The job is a socket for a 20 mm tubular leg with a 1 mm wall, on a camera hexacopter. The leg must come out for transport or repair and go back without glue. Datum is a point on the leg's axis near its upper end; the leg slopes outward by 20.5° from the vertical. The socket sits between two upright plates whose inner faces are 40 mm apart. Each has 3.2 mm holes 10.4 mm to either side of the datum, on a line square to the leg.

Landing on one foot bends the leg with 9 N m here. The boom's clamps end 25 mm above the datum, and a folding arm sweeps past 26 mm outboard of it, measured level. We make 300 a year, for dry outdoor use.

A split clamp lets the leg go with one screw. I mill it from 6061-T6 as a block with a round neck below.

The block is 28 × 40 × 8 mm and fills the gap between the plates. Each end has two M3 threads, 7 mm deep, at the given 10.4 mm. The neck is 25 mm across, bored 20.1 mm, and takes 29 mm of leg up to a shoulder. Its section modulus is 893 mm³, so 9 N m gives 10 MPa. A 16 mm hole runs on through the top.

One 1.5 mm saw cut from the side opens the neck's lower part. Lugs beside it take an M3 pinch screw: one is drilled clear, the other tapped. They point inboard, away from the folding arm. The bore's mouth has a 0.5 mm bevel to lead the tube in.

CAD program (CadQuery, mm):

```python
"""Leg socket. z up along the leg; the pinch lugs point to the hub."""

from math import radians, tan
import cadquery as cq

PITCH = {2: 0.4, 2.5: 0.45, 3: 0.5, 4: 0.7, 6: 1.0}
TAP_DRILL = {2: 1.6, 2.5: 2.05, 3: 2.5, 4: 3.3, 6: 5.0}
CLEAR = {2: 2.2, 2.5: 2.7, 3: 3.2}
LEAD_IN = 0.5
BOND_GAP = 0.1
CLAMP_W = 40
LEG_D = 20
SOCKET_W, SOCKET_T, SOCKET_D, SOCKET_L, SOCKET_FLOOR, SOCKET_SCREW_X, SOCKET_THREAD = 28, 8, 25, 28, 1, 10.4, 7
PINCH_X, PINCH_Z, PINCH_W, PINCH_H, PINCH_SLIT = -15.5, -23.5, 11, 9, 1.5
SAW_D, SAW_AT = 40, (-28, -23)
SIDES = (1, -1)


def bore(body, at, along, d, depth):
    """Cuts a plain hole from a point."""
    return body.cut(cq.Workplane(cq.Plane(at, normal=along)).circle(d / 2).extrude(depth))


def drilled_depth(d, thread, run=3):
    """A blind hole runs on for some pitches past its thread."""
    return round(thread + run * PITCH[d], 1)


def blind_thread(body, at, along, d, depth, run=3):
    """Cuts a blind tapped hole, with the tapping drill's run and point."""
    r, end = TAP_DRILL[d] / 2, drilled_depth(d, depth, run)
    body = bore(body, at, along, d, depth)
    body = bore(body, at, along, 2 * r, end)
    tip = cq.Vector(*at) + cq.Vector(*along) * end
    return body.cut(cq.Workplane(obj=cq.Solid.makeCone(r, 0, r / tan(radians(59)), tip, cq.Vector(*along))))


slit = True

plate = cq.Workplane("XY").box(SOCKET_W, CLAMP_W, SOCKET_T).edges("|Z").fillet(1)

neck_l = SOCKET_L - SOCKET_T / 2
neck = (
    cq.Workplane("XY", origin=(0, 0, -SOCKET_L))
    .circle(SOCKET_D / 2)
    .extrude(neck_l)
    .union(
        cq.Workplane("XY", origin=(-SOCKET_W / 4, 0, -SOCKET_L))
        .rect(SOCKET_W / 2, PINCH_W)
        .extrude(neck_l)
    )
    .edges("|Z")
    .edges(cq.selectors.BoxSelector((-12, -PINCH_W, -SOCKET_L), (-11, PINCH_W, 0)))
    .fillet(4.2)
)
lugs = cq.Workplane("XY", origin=(PINCH_X, 0, PINCH_Z)).box(7, PINCH_W, PINCH_H)

body = plate.union(neck).union(lugs)
body = bore(body, (0, 0, -SOCKET_L), (0, 0, 1), LEG_D + BOND_GAP, SOCKET_L + SOCKET_FLOOR)
body = bore(body, (0, 0, 0), (0, 0, 1), LEG_D - 4, SOCKET_T)
body = body.edges(cq.selectors.NearestToPointSelector((0, 0, -SOCKET_L))).chamfer(LEAD_IN)

if slit:
    body = body.cut(
        cq.Workplane("XZ")
        .center(SAW_AT[0], SAW_AT[1] - SAW_D / 2)
        .slot2D(2 * SAW_D, SAW_D, 90)
        .extrude(PINCH_SLIT / 2, both=True)
    )

body = bore(body, (PINCH_X, 0, PINCH_Z), (0, 1, 0), CLEAR[3], PINCH_W)
body = bore(body, (PINCH_X, 0, PINCH_Z), (0, -1, 0), 3, PINCH_W)
for s in SIDES:
    for t in SIDES:
        body = blind_thread(body, (s * SOCKET_SCREW_X, t * CLAMP_W / 2, 0), (0, -t, 0), 3, SOCKET_THREAD)

result = body
```
